- Holds motor, gears and the wheel shaft's inner bearing of a small robot's left drive.
- Datum: X rearward from the wheel axis, Y up from the floor, Z outward from the robot's middle; mm.
- Motor: (7.96,19.72), face Z 37.5, spigot 6.15, two M2 screws 12.4 apart along X.
- Steel pins 2 × 20 from Z 38.4: (18.71,19.72), (26.91,29.15), (16.04,38.60). Their gears start at Z 41, 43.6, 46.7; radii 8.6, 10.3, 11.5.
- Wheel shaft: (0,40), inner end Z 42; bush 3 × 5 × 4 ends at Z 47.2, 44 N; gear radius 11.8.
- Encoder board: X -2.94 to -1.34, 14 high about Y 19.72, Z 39.05 to 56.85; leads leave forward.
- Lid: at Z 57.2; 2.2 screws at (-10.3,27.7), (30.5,45), (34.4,17.5).
- Chassis: upright 2.2 screws at X -5.4, Z 33.5 and X 42.5, Z 54.7; bosses end at Y 16.
- Grease inside. 10,000 a year.

One piece should set the spacing of the shafts' inner ends, so this is a single moulded box, open toward the lid, with 1.5 mm walls. Acetal stands the grease and the bush's oil, and keeps its grip under the lasting strain of pressed pins.

The pins press into 1.96 mm holes. Their bosses end 0.2 mm short of each gear, which gives seats 2.4, 5.0 and 8.1 mm deep. The first is short, so the lid must hold the pins' other ends.

The bush sits in a drafted pocket with six narrow ribs, which crush to its size and spare a tight bore tolerance. Two gussets tie this boss to the walls against its 44 N.

The motor's spigot is located in a 6.25 mm hole. Two grooved posts take the encoder board, which slides in from the open side, and a notch in the rim lets its leads out. Two ears, 3 mm thick, take the chassis' screws.

CAD program (FreeCAD, mm):

```python
"""Left gear case."""

import math
import FreeCAD as App
import Part
from FreeCAD import Vector

AXLE_Z = 40
TEETH = ((10, 33), (10, 40), (11, 37), (14, 32))  # pinion and wheel of each stage: 101.5 to 1
MODULES = (0.5, 0.5, 0.6, 0.7)
STAGE_WAYS = (180, -131, -41, -5)  # from each stage's wheel to its pinion
PLANES = ((41, 43), (43.6, 46.1), (46.7, 50.2), (50.8, 55.8))  # faces of each stage's wheel
CASE_IN, CASE_WALL, CASE_OUT = 37.5, 1.5, 57.2
CASE = ((-12.4, 52.4), (-12.4, 33.5), (-6.6, 27.7), (-6.6, 10.4), (23.6, 10.4), (37.9, 24.7), (37.9, 33.9), (19.4, 52.4))
CASE_CORNERS = (12, 6, 4, 2, 9, 10, 10, 12)
CASE_SCREWS, CASE_PILOT = ((-10.3, 27.7), (30.5, 45), (34.4, 17.5)), 9.5
EAR_Z, EAR_T, EAR_R = 16, 3, 2.4
EARS = ((-5.4, 33.5), (42.5, CASE_OUT - 2.5))  # X and Z of the screws that hold the case to the chassis
PIN = 2
PIN_FROM = 38.4
PIN_BOSS = 4.3
END_PLAY = 0.2
SHAFT_FROM = 42
JOURNAL = 3
BOSS_END = 47.2
INNER_BUSH = (JOURNAL, 5, 4)
PRESS = 0.04
CRUSH, CRUSH_RIB = 0.008, 0.8  # share of a bush's diameter by which its ribs are tight; their width
MOTOR_SPIGOT = 6.15
MOTOR_SCREWS = 12.4
DISC_R = 7
ENCODER_BOARD = (17.8, 14)
BOARD_T = 1.6
SMALL_PILOT = 1.7


def tan(angle):
    return math.tan(math.radians(angle))


def cos(angle):
    return math.cos(math.radians(angle))


def polar(radius, angle, centre=(0, 0)):
    return centre[0] + radius * cos(angle), centre[1] + radius * cos(angle - 90)


def boss(diameter, height, draft=0.6):
    """A round post that stands on z = 0 and has this diameter at its free end; with a negative height it hangs."""
    root = diameter / 2 + abs(height) * tan(draft)
    return Part.makeCone(root, diameter / 2, abs(height), Vector(0, 0, 0), Vector(0, 0, math.copysign(1, height)))


def pilot(diameter, depth):
    """The hole for a thread-forming screw, with its lead-in. It runs up from z = 0, or down with a negative depth."""
    mouth, way = diameter / 2 + 0.04, math.copysign(1, depth)
    axis = Vector(0, 0, way)
    lead_in = Part.makeCone(mouth + 0.3, mouth, 0.4, Vector(0, 0, 0), axis)
    hole = Part.makeCone(mouth, mouth - abs(depth) * tan(0.6), abs(depth) - 0.4, axis * 0.4, axis)
    return hole.fuse(lead_in)


def tapered_block(length, width, height, taper):
    """A block centred on the origin that stands on z = 0 and narrows upwards, or widens with a negative taper."""
    wires = []
    for z in (0, height):
        x, y = length / 2 - z * tan(taper), width / 2 - z * tan(taper)
        wires.append(Part.makePolygon([Vector(-x, -y, z), Vector(x, -y, z), Vector(x, y, z), Vector(-x, y, z), Vector(-x, -y, z)]))
    return Part.makeLoft(wires, True, True)


def shaft_places():
    """Motor, three gear pins and output shaft."""
    places = [(0, AXLE_Z)]
    for teeth, module, way in zip(TEETH[::-1], MODULES[::-1], STAGE_WAYS[::-1]):
        places = [polar(module * sum(teeth) / 2, way, places[0])] + places
    return places


SHAFTS = shaft_places()
ENCODER_X = SHAFTS[0][0] - DISC_R - 2.3  # face of the encoder's board


def cluster_span(stage):
    """From the free face of a cluster gear's wheel to the end of its pinion."""
    return PLANES[stage][0], PLANES[stage + 1][1] + 0.3


def case_plan(grow, z):
    """The outline of the gear case's room at the lid, or that much outside it, drawn at height z."""
    corners = [Vector(x, y, z) for x, y in CASE]
    arcs = []
    for i, (corner, radius) in enumerate(zip(corners, CASE_CORNERS)):
        back = (corners[i - 1] - corner).normalize()
        ahead = (corners[(i + 1) % len(corners)] - corner).normalize()
        middle = (back + ahead).normalize()
        half = back.getAngle(ahead) / 2
        centre = corner + middle * (radius / math.sin(half))
        reach = radius / math.tan(half)
        # an outward offset widens the convex corners and tightens the hollow one
        way = 1 if ahead.cross(back).z > 0 else -1
        scale = 1 + way * grow / radius
        points = (corner + back * reach, centre - middle * radius, corner + ahead * reach)
        arcs.append([centre + (p - centre) * scale for p in points])
    edges = []
    for i, arc in enumerate(arcs):
        edges.append(Part.LineSegment(arcs[i - 1][2], arc[0]).toShape())
        edges.append(Part.Arc(*arc).toShape())
    return Part.Wire(edges)


def case_block(grow, depth):
    """The case's outline, drafted from the lid down to this depth."""
    low = case_plan(grow - depth * tan(0.6), CASE_OUT - depth)
    return Part.makeLoft([low, case_plan(grow, CASE_OUT)], True, True)


def bush_seat(bush):
    """The pocket for a pressed bush: drafted, with six narrow, straight ribs that grip and a lead-in. Its mouth lies on z = 0."""
    _, outside, length = bush
    rib = Part.makeBox(1, CRUSH_RIB, length, Vector(outside / 2 - 0.5, -CRUSH_RIB / 2, -length))
    seat = boss(outside + 0.2, -length, 1)
    for i in range(6):
        seat = seat.cut(rib.rotated(Vector(0, 0, 0), Vector(0, 0, 1), 60 * i))
    seat = seat.fuse(Part.makeCylinder(outside * (1 - CRUSH) / 2, length, Vector(0, 0, -length)))
    seat = seat.fuse(Part.makeCone(outside / 2 - 0.2, outside / 2 + 0.4, 0.6, Vector(0, 0, -0.6)))
    return seat.removeSplitter()


def ear_holes(depth):
    """The screw holes in the gear case's two ears, and that far below them."""
    return [Part.makeCylinder(1.2, EAR_T + 0.2 + depth, Vector(x, EAR_Z + EAR_T + 0.1, z), Vector(0, -1, 0)) for x, z in EARS]


def ear(place, root):
    """A lug for one of the chassis' screws: round at its hole, drafted on both faces, and fast to the case by the outline of its root."""
    x, z = place
    lug = Part.makeCylinder(EAR_R, EAR_T + 2, Vector(x, EAR_Z - 1, z), Vector(0, 1, 0))
    outline = Part.makePolygon([Vector(px, EAR_Z - 1, pz) for px, pz in root + root[:1]])
    lug = lug.fuse(Part.Face(outline).extrude(Vector(0, EAR_T + 2, 0)))
    middle, slope = EAR_Z + EAR_T / 2, 5 * tan(0.7)
    wide, narrow = EAR_T / 2 + slope, EAR_T / 2 - slope
    section = [
        Vector(x - 15, middle - narrow, z - 5),
        Vector(x - 15, middle + narrow, z - 5),
        Vector(x - 15, middle + wide, z + 5),
        Vector(x - 15, middle - wide, z + 5),
    ]
    wedge = Part.Face(Part.makePolygon(section + section[:1])).extrude(Vector(30, 0, 0))
    return lug.common(wedge).removeSplitter()


def make_left_gear_case():
    plate, (motor, *pins, output) = CASE_IN + CASE_WALL, SHAFTS
    case = case_block(CASE_WALL, CASE_OUT - CASE_IN)
    for p in CASE_SCREWS:
        case = case.fuse(boss(4.4, CASE_IN - CASE_OUT).translated(Vector(*p, CASE_OUT)))
    # ears for the chassis' screws: one beside the motor, one behind the last of the lid's screws
    x, z = EARS[0]
    case = case.fuse(ear((x, z), ((x - EAR_R, z), (x + EAR_R, z), (x + EAR_R + 0.1, CASE_IN + 0.5), (x - EAR_R - 0.1, CASE_IN + 0.5))))
    (x, z), root = EARS[1], CASE_SCREWS[2][0]
    case = case.fuse(ear((x, z), ((root, z - 2 * EAR_R), (x, z - EAR_R), (x + EAR_R, z), (x + EAR_R + 0.1, CASE_OUT), (root, CASE_OUT))))
    case = case.removeSplitter()
    for hole in ear_holes(0):
        case = case.cut(hole)
    case = case.cut(case_block(0, CASE_OUT - plate))
    for p in CASE_SCREWS:
        case = case.cut(pilot(SMALL_PILOT, -CASE_PILOT).translated(Vector(*p, CASE_OUT)))
        case = case.cut(boss(1.9, CASE_OUT - CASE_IN - CASE_PILOT - 1.5).translated(Vector(*p, CASE_IN)))
    # the gear pins are pressed into their seats, and stand upright for the lid
    tight = (PIN - PRESS) / 2
    for stage, place in enumerate(pins):
        end = cluster_span(stage)[0] - END_PLAY
        case = case.fuse(boss(PIN_BOSS, end - plate).translated(Vector(*place, plate)))
        case = case.cut(Part.makeCylinder(tight, end - PIN_FROM, Vector(*place, PIN_FROM)))
        case = case.cut(Part.makeCone(tight, tight + 0.3, 0.3, Vector(*place, end - 0.3)))
    # the output shaft's inner bearing, with gussets to the walls
    case = case.fuse(boss(INNER_BUSH[1] + 3, BOSS_END - plate, 1).translated(Vector(*output, plate)))
    gusset = tapered_block(9.6, 1.2, BOSS_END - 1 - plate, 0.6).translated(Vector(8, 0, 0))
    for angle in (90, 180):
        turned = gusset.rotated(Vector(0, 0, 0), Vector(0, 0, 1), angle)
        case = case.fuse(turned.translated(Vector(*output, plate)))
    case = case.removeSplitter()
    case = case.cut(Part.makeCone(JOURNAL / 2 + 0.4, JOURNAL / 2 + 0.8, 4, Vector(*output, SHAFT_FROM - END_PLAY)))
    case = case.cut(bush_seat(INNER_BUSH).translated(Vector(*output, BOSS_END)))
    case = case.cut(boss(5, SHAFT_FROM - 1.5 - CASE_IN).translated(Vector(*output, CASE_IN)))
    # the motor's spigot and screws
    case = case.cut(Part.makeCylinder(MOTOR_SPIGOT / 2 + 0.05, CASE_WALL, Vector(*motor, CASE_IN)))
    for side in (1, -1):
        case = case.cut(Part.makeCylinder(1.1, CASE_WALL, Vector(motor[0] + side * MOTOR_SCREWS / 2, motor[1], CASE_IN)))
    # grooved posts for the encoder's board, and a notch for its leads
    for side in (1, -1):
        edge = (ENCODER_X - BOARD_T / 2, motor[1] + side * ENCODER_BOARD[1] / 2)
        post = tapered_block(4.4, 2.6 if side > 0 else 4, 9, 0.6)
        case = case.fuse(post.translated(Vector(edge[0], edge[1] + side * (0.3 if side > 0 else 1), plate)))
        groove = tapered_block(BOARD_T + 0.25, 2, 9, -0.6)
        case = case.cut(groove.translated(Vector(edge[0], edge[1] - side * 0.85, plate)))
    x, top = CASE[2][0] - 2, 7.2 / 2
    bottom = top - 4.5 / tan(86)
    notch = [
        Vector(x, motor[1] - top, CASE_OUT),
        Vector(x, motor[1] - bottom, CASE_OUT - 4.5),
        Vector(x, motor[1] + bottom, CASE_OUT - 4.5),
        Vector(x, motor[1] + top, CASE_OUT),
    ]
    case = case.cut(Part.Face(Part.makePolygon(notch + notch[:1])).extrude(Vector(2.6, 0, 0)))
    return case.removeSplitter()


result = make_left_gear_case()
Part.show(result)
```
